Soft scrubbing sleeves are wanted for the brushes of a pool robot, six side by side on each 91.5 mm long drum, 720,000 a year. The drum is 44 mm across at mid-length and slightly thinner at its ends, with four lengthwise keys 1.5 mm proud, 3 mm wide at mid-length and 2 mm at the ends; its axis runs 38.4 mm above the pool floor on the front brush and 39 mm on the rear one, inside an arch of 42 mm radius. At 60 to 75 rpm the sleeve must sweep the floor without scratching liner or tile, bend over grit, and be replaceable once worn by sand and chlorine.

The fins reach 39 mm as moulded. The drum stretches the ring and so pushes them out, by about 0.8 mm at mid-length and 0.4 mm at its ends. On the front brush the floor therefore bends them back by 1.0 to 1.4 mm and on the rear one by 0.4 to 0.8 mm, and 2.2 mm stays free under the arch. TPE is soft enough for liner and can be injection moulded quickly, which matters at 720,000 a year.

Each ring is 15.4 mm wide, so six cover the drum. A ring this short stretches over the keys by hand; one long sleeve would grip the drum along its whole length. Soft TPE clings to straight steel walls, so bore, slots, outside and fins have 0.5° of draft a side, all widening toward the same face. That is 0.13 mm over the ring's width, and the sizes given here hold at mid-width. Where the fins are shorter the bore is tighter too, so the drum pushes them out further and their tips come level. The bore is 42.2 mm, so it sits on the 44 mm drum with about 4% stretch, and four slots over the keys carry the torque without glue.

Sixteen fins stand on a 3.3 mm wall. They taper from 2.6 mm at the root to 1.2 mm at the tip, so the tip does the bending, and their tips lie 7° behind their roots round the axis, which leans each fin back by about 18°, so that they trail over the floor instead of digging in.

The model, in CadQuery:

```python
"""Fin ring."""

import math
import cadquery as cq

ROLLER_R = 39
FINS = 16
CORE_D = 44
RING_W, FIN_SWEEP = 15.4, -7  # the fins trail
DRAFT = math.tan(math.radians(0.5))  # soft TPE clings to straight walls


def outline(corners, inset=0.0, z=0.0):
    """The wire round corners (x, y), taken counter-clockwise and set in by `inset`."""
    points = []
    for before, corner, after in zip(corners[-1:] + corners, corners, corners[1:] + corners[:1]):
        p = cq.Vector(*corner, z)
        a, b = (p - cq.Vector(*before, z)).normalized(), (cq.Vector(*after, z) - p).normalized()
        inward = cq.Vector(-a.y - b.y, a.x + b.x, 0).normalized()
        points.append(p + inward * (inset / math.cos(a.getAngle(b) / 2)))
    return cq.Wire.makePolygon(points, close=True)


def stack(corners, *levels):
    """The solid through an outline at levels (z, inset)."""
    return cq.Solid.makeLoft([outline(corners, inset, z) for z, inset in levels], True)


def polar(radius, angle):
    return radius * math.cos(angle), radius * math.sin(angle)


r, (tip_x, tip_y) = CORE_D / 2 + 2.4, polar(ROLLER_R, math.radians(FIN_SWEEP))
bore, slot = CORE_D / 2 - 0.9, CORE_D / 2 + 1.2
lean = RING_W / 2 * DRAFT  # all sizes hold at mid-width, and grow toward z = RING_W

ring = (
    cq.Workplane("XZ")
    .polyline([(bore - lean, 0), (r - lean, 0), (r + lean, RING_W), (bore + lean, RING_W)])
    .close()
    .revolve(360, (0, 0, 0), (0, 1, 0))
)

# slots over the drum's keys
key_slot = stack([(bore - 1, -1.5), (slot, -1.5), (slot, 1.5), (bore - 1, 1.5)], (0, lean), (RING_W, -lean))
slots = cq.Workplane("XY").polarArray(0, 0, 360, 4).eachpoint(lambda loc: key_slot.moved(loc))

fin = stack(
    [(r - 1, -1.5), (tip_x - 0.3, tip_y - 0.9), (tip_x, tip_y + 0.3), (r - 1, 1.1)],
    (0.9, lean),
    (RING_W, -lean),
)
fins = cq.Workplane("XY").polarArray(0, 180 / FINS, 360, FINS).eachpoint(lambda loc: fin.moved(loc))

result = ring.cut(slots).union(fins)
```
